The first stage of a small vacuum pump needs a rotor that carries two sliding vanes.

Datum: rotor axis at the chamber's rear wall, z forward.

- Chamber: 46 mm bore, 20 mm long, its centre 4 mm from the rotor axis. The sealing gap at the near side is 0.05 mm, the end gaps 0.025 mm each.
- Vanes: two opposed, 5.94 mm thick, nearly the full chamber length, 8 mm stroke. They must slide freely.
- Bearings: 20 mm iron bores, from z = 20 to 27.5 in front and from z = 0 to −12 behind. Each carries 38 N and opens toward the chamber in an oil pocket 30 mm across and 0.5 mm deep.
- Drive: the driving shaft's stub fills the rear bore up to z = −6. A 6 mm slot across it stands square to the vanes.
- At most 0.82 Nm at 1,400 rpm, in oil up to 90 °C.
- 1,000 rotors a year.

A 46 mm bore, 4 mm of offset and a 0.05 mm gap fix the body at 37.9 mm diameter. It is 19.95 mm long, for the end gaps. Vanes and journals rub all day, so I use 42CrMo4, turned, nitrided and then ground to size. The slot's flanks are lapped.

The vane slot is 6 mm wide and passes right through the body, but it stops 0.3 mm inside each journal. Both journals therefore stay round and whole where they bear. A slot open at one end would be easier to cut but would split a journal. This one has to be milled through from the side and broached.

The journals are 19.96 mm, with 0.04 mm of play. The rear one ends in a tongue 5.94 mm thick and 5 mm long, square to the vane slot. It enters the drive slot by 4.5 mm. At 0.82 Nm and an arm of about 13 mm, each flank carries some 62 N, a light load for nitrided steel.

CAD program (CadQuery, mm):

```python
"""Long rotor."""

import cadquery as cq

BORE_D = 46
OFFSET = 4
SEAL_GAP, END_GAP, JOURNAL_PLAY = 0.05, 0.025, 0.04
ROTOR_D = BORE_D - 2 * (OFFSET + SEAL_GAP)
LONG = 20
MIDDLE_T = 12
SHORT = 9
JOURNAL_D, STUB_L, TONGUE_L = 20, {LONG: 7, SHORT: 6}, 5
SLOT_W = 6
SLOT_OVER = 0.3
VANE_PLAY = 0.06
TONGUE_T = SLOT_W - VANE_PLAY


def turned(profile):
    """A body of revolution from (radius, z) corners."""
    return cq.Workplane("XZ").polyline(profile).close().revolve(360, (0, 0, 0), (0, 1, 0))


JOURNAL_R = (JOURNAL_D - JOURNAL_PLAY) / 2
TONGUE_END = MIDDLE_T - 1.5


def rotor_profile(length):
    """From the rear journal over the body to the front stub."""
    top = length + STUB_L[length]
    return [(JOURNAL_R, END_GAP), (ROTOR_D / 2, END_GAP), (ROTOR_D / 2, length - END_GAP), (JOURNAL_R, length - END_GAP),
            (JOURNAL_R, top - 0.5), (JOURNAL_R - 0.5, top), (0, top)]


rotor = turned([(0, -TONGUE_END), (JOURNAL_R - 0.5, -TONGUE_END), (JOURNAL_R, 0.5 - TONGUE_END), *rotor_profile(LONG)])

# the slot leaves both journals whole
slot = cq.Workplane("XY", origin=(0, 0, LONG / 2)).box(BORE_D, SLOT_W, LONG + 2 * SLOT_OVER)
rotor = rotor.cut(slot)

# tongue, square to the slot
tongue_sides = (
    cq.Workplane("XY", origin=(0, 0, -TONGUE_END))
    .rarray(TONGUE_T + 10, 1, 2, 1)
    .rect(10, JOURNAL_D)
    .extrude(TONGUE_L)
)
rotor = rotor.cut(tongue_sides)

result = rotor
```
